The door of a machine's electrical compartment closes on a foam seal, which must keep out coolant and wet scale. This part gives the foam a face to press on along the sill and the top rail.
- Both rails are 40 mm square tube with corners of 3 mm radius. They run 590 mm between the door posts.
- The shut door stands 2 mm off the frame's end face. Its foam is 10 mm wide: 3 mm of that lies over the rail's edge and 7 mm over the open doorway.
- The foam needs a flat face over those 7 mm, level with the end face, along the whole 590 mm.
- Room from the rail's edge: 11 mm into the doorway and 10 mm back from the end face, where a door switch sits.
- Switchgear is lifted in past it and may knock it.
- Two in each machine, 800 a year.

The rail alone offers the foam only its rounded corner: the 3 mm of overlap is exactly the corner's radius. So the doorway has to be narrowed by something flat.

I use a plain 8 mm square bar of S235, sawn to 590 mm and welded into the corner between rail and doorway. It covers the 7 mm of foam with 1 mm to spare. Its depth of 8 mm leaves 2 mm to the door switch's seat, and its height stays 3 mm inside the room given.

A solid bar takes a knock from the switchgear without denting, and needs no bending or holes. S235 welds readily to the tube and is painted with the frame. The same piece serves at the sill and at the top.

CAD program (FreeCAD, mm):

```python
"""Door strip."""

import FreeCAD as App
import Part
from FreeCAD import Vector

WIDTH = 670
SIDE = WIDTH / 2
TUBE = 40
INNER = SIDE - TUBE
DOOR_STRIP = 8


def make_door_strip():
    """Narrows the doorway at sill and top rail, and gives the door's seal a flat land."""
    corner = Vector(-DOOR_STRIP / 2, -DOOR_STRIP / 2, 0)
    return Part.makeBox(DOOR_STRIP, DOOR_STRIP, 2 * INNER, corner)


result = make_door_strip()
Part.show(result)
```
